A 3 mm plastic hood covers the truck's controllers, which stand on a 3 mm steel tray. Along each side, something on the tray has to take the hood's screws.

Heights are from the tray's top, and distances inboard from the foot of the hood's inner wall. The wall leans inward by 3 degrees up to 30 mm high, then by 23 degrees. Each side has two M5 screws, 215 mm apart and 17 mm high, put in from outside. The nearest controller is 57 mm inboard.

Service staff take the hood off often and can't reach inside to hold nuts. The load is no more than a hand pulling at the hood. Two per truck, which makes 120 a year.

The hood wants a straight, stiff edge to lie against, so I make one angle for both screws of a side, not two small tabs. It is laser-cut and bent from 3 mm DC01 and welded to the tray by its 24 mm foot. That leaves 33 mm to the nearest controller.

The upright leans 3 degrees, like the hood's wall, so the plastic lies flat on it and isn't bent by the screws. It is 26 mm high and ends below the height where the wall leans further.

Each screw gets a 6.4 mm hole for a pressed-in M5 nut. The nuts stay put when the hood is off, and steel threads stand frequent use. The angle is 239 mm long, 12 mm past each hole. It has no left or right hand.

The model, in build123d:

```python
"""Hood bracket."""

import math
from functools import cache
from build123d import *

SIDES = (1, -1)  # the two screws, one each way from the middle of the length
TRAY_T = 3
HOOD_BAND = 30
HOOD_SCREW_Y, HOOD_SCREW_Z = (290, 505), 17
CLINCH = {4: (5.4, 7.9, 2), 5: (6.4, 8.7, 2), 6: (8.7, 11, 4)}  # self-clinching nuts: hole, body, height


def sin(degrees):
    return math.sin(math.radians(degrees))


def cos(degrees):
    return math.cos(math.radians(degrees))


def tan(degrees):
    return math.tan(math.radians(degrees))


def outline(*corners):
    """A flat face through corners (u, v), or (u, v, radius) where the corner is round."""
    points, ends = [Vector(c[0], c[1]) for c in corners], []
    for k, corner in enumerate(corners):
        p, radius = points[k], corner[2] if len(corner) > 2 else 0
        a, b = (points[k - 1] - p).normalized(), (points[(k + 1) % len(points)] - p).normalized()
        half = math.acos(max(-1, min(1, a.dot(b)))) / 2
        reach = radius / math.tan(half)
        ends.append((p + a * reach, p + (a + b).normalized() * (radius / math.sin(half) - radius), p + b * reach) if radius else (p,))
    edges = []
    for here, following in zip(ends, ends[1:] + ends[:1]):
        if len(here) == 3:
            edges.append(Edge.make_three_point_arc(*here))
        if (here[-1] - following[0]).length > 1e-6:
            edges.append(Edge.make_line(here[-1], following[0]))
    face = Face(Wire(edges))
    return face if face.normal_at().Z > 0 else -face


def strip(t, *corners):
    """The section of bent sheet: one skin runs through the corners (u, v, inside radius), and the metal lies to its left."""
    points = [Vector(c[0], c[1]) for c in corners]
    normals = [Vector(0, 0, 1).cross(b - a).normalized() for a, b in zip(points, points[1:])]
    skin, other = [], []
    for k, p in enumerate(points):
        a, b = normals[max(k - 1, 0)], normals[min(k, len(normals) - 1)]
        q, r = p + (a + b) * (t / (1 + a.dot(b))), corners[k][2] if len(corners[k]) > 2 else 0
        radii = (0, 0) if not r else (r + t, r) if a.cross(b).Z > 0 else (r, r + t)
        skin.append((p.X, p.Y, radii[0]))
        other.append((q.X, q.Y, radii[1]))
    return outline(*skin, *other[::-1])


def boss(d, places, way, length, mode=Mode.ADD):
    add([Solid.make_cylinder(d / 2, length, Plane(p, z_dir=way)) for p in places], mode=mode)


def drill(d, places, way, depth):
    boss(d, places, way, depth, Mode.SUBTRACT)


HOOD_DRAFT = 3


@cache
def make_hood_bracket():
    """Built about the middle of its length; it leans with the hood's band."""
    half, high = (HOOD_SCREW_Y[1] - HOOD_SCREW_Y[0]) / 2, HOOD_BAND - 4
    with BuildPart() as bracket:
        extrude(Plane.XZ * strip(TRAY_T, (-24, 0), (0, 0, TRAY_T), (-high * tan(HOOD_DRAFT), high)), amount=half + 12, both=True)
        drill(CLINCH[5][0], [(cos(HOOD_DRAFT) - HOOD_SCREW_Z * tan(HOOD_DRAFT), s * half, HOOD_SCREW_Z + sin(HOOD_DRAFT)) for s in SIDES], (-cos(HOOD_DRAFT), 0, -sin(HOOD_DRAFT)), 5)
    return bracket.part


result = make_hood_bracket()
```
